Three screws in each door closer throttle its oil. This is the metal stem; a plastic nose that does the throttling is moulded onto its inner end. Depths are from the mouth of the hole in the aluminium body.
- Hole: 9 mm bore to 8.5, then thread M8×0.75 to 16.5.
- Two staked lugs reach 0.9 mm into the bore, with their undersides at 0.8. They must stop the stem three turns from shut.
- With the valve shut, the nose starts at 15 and runs inwards. It is up to 6.1 mm in diameter and must neither pull off nor turn loose.
- An O-ring 6.5 × 1.5 seals the stem in the 9 mm bore at every setting.
- Oil at up to 75 bar pushes outwards with about 480 N.
- Set from outside with a flat screwdriver, and must stay where it is set.
- 300,000 a year.

Brass C360 turns fast and cleanly, which counts at 300,000 a year: one chucking from bar, then a slot.

The head is 8.9 mm in diameter, so each lug overlaps it by 0.85 mm. Shut, it lies 3.05 mm deep, and three turns of 0.75 mm bring it up to 0.8. Its groove is 6.6 mm in diameter, which squeezes the O-ring by 20%; the friction of ring and thread holds the setting. At full opening the O-ring is still well inside the bore, and about 4 mm of thread still takes the 480 N.

The nose sits on a 3 mm spigot, 5.5 mm long, with a 2.2 mm neck behind its end. Plastic fills the neck and cannot pull off, and it shrinks tight on the brass. On a plain round spigot there would be only that grip against turning, roughly 0.1 N m once the plastic has relaxed, and a firm turn of the screwdriver onto the seat brings several times as much. So the spigot has a straight knurl of 0.5 mm pitch, 2 mm long and 0.2 mm deep, rolled in the same chucking. To turn on it, the nose would have to shear about 15 mm² of plastic at a radius of 1.5 mm, which at 35 N/mm² takes about 0.8 N m. The knurl lies beside the thread and not on the spigot's end, because there the neck would carry the torque, and 2.2 mm of brass starts to twist for good at about 0.4 N m. The screwdriver slot is 1.2 mm deep and stops 0.8 mm short of the groove.

The model, in OpenSCAD:

```openscad
// Valve stem. z = 0 is the head's outer face, 3.05 mm below the hole's mouth when shut; the stem runs inwards along -z.

$fn = 96;

VALVE_M = 8;
VALVE_HEAD = 8.9;
VALVE_HEAD_L = 5;
VALVE_GROOVE = 6.6;
GROOVE_AT = 2;
GROOVE_W = 2.1;
VALVE_NECK = 6.8;
VALVE_NECK_L = 1.6;
VALVE_THREAD_END = 12;
DRIVER_W = 1.5;
DRIVER_DEPTH = 1.2;

// the plastic nose is moulded over this spigot
SPIGOT_D = 3;
SPIGOT_NECK = 2.2;
SPIGOT_NECK_AT = 2.3;
SPIGOT_NECK_L = 1.2;
SPIGOT_L = 5.5;

// a straight knurl from near the thread to the neck keeps the nose from turning
KNURLS = 19;
KNURL_DEPTH = 0.2;
KNURL_GAP = 0.3;

eps = 0.01;

head = VALVE_HEAD / 2;
groove = VALVE_GROOVE / 2;
neck = VALVE_NECK / 2;
thread = VALVE_M / 2;
start = -VALVE_HEAD_L - VALVE_NECK_L;
end = -VALVE_THREAD_END;

module body() {
    rotate_extrude()
        polygon([
            [0, 0], [0, end - SPIGOT_L], [SPIGOT_D / 2, end - SPIGOT_L],
            [SPIGOT_D / 2, end - SPIGOT_NECK_AT - SPIGOT_NECK_L],
            [SPIGOT_NECK / 2, end - SPIGOT_NECK_AT - SPIGOT_NECK_L],
            [SPIGOT_NECK / 2, end - SPIGOT_NECK_AT],
            [SPIGOT_D / 2, end - SPIGOT_NECK_AT], [SPIGOT_D / 2, end],
            [thread - 0.5, end], [thread, end + 0.5], [thread, start], [neck, start],
            [neck, -VALVE_HEAD_L], [head, -VALVE_HEAD_L],
            [head, -GROOVE_AT - GROOVE_W], [groove, -GROOVE_AT - GROOVE_W],
            [groove, -GROOVE_AT], [head, -GROOVE_AT], [head, 0],
        ]);
}

module driver_slot() {
    translate([-VALVE_HEAD, -DRIVER_W / 2, -DRIVER_DEPTH])
        cube([2 * VALVE_HEAD, DRIVER_W, DRIVER_DEPTH + eps]);
}

// the knurl's grooves, which run out into the neck
module knurl() {
    for (i = [0 : KNURLS - 1])
        rotate(i * 360 / KNURLS)
            translate([SPIGOT_D / 2, 0, end - KNURL_GAP - SPIGOT_NECK_AT])
                cylinder(h = SPIGOT_NECK_AT, r = KNURL_DEPTH, $fn = 4);
}

module valve() {
    difference() {
        body();
        driver_slot();
        knurl();
    }
}

valve();
```
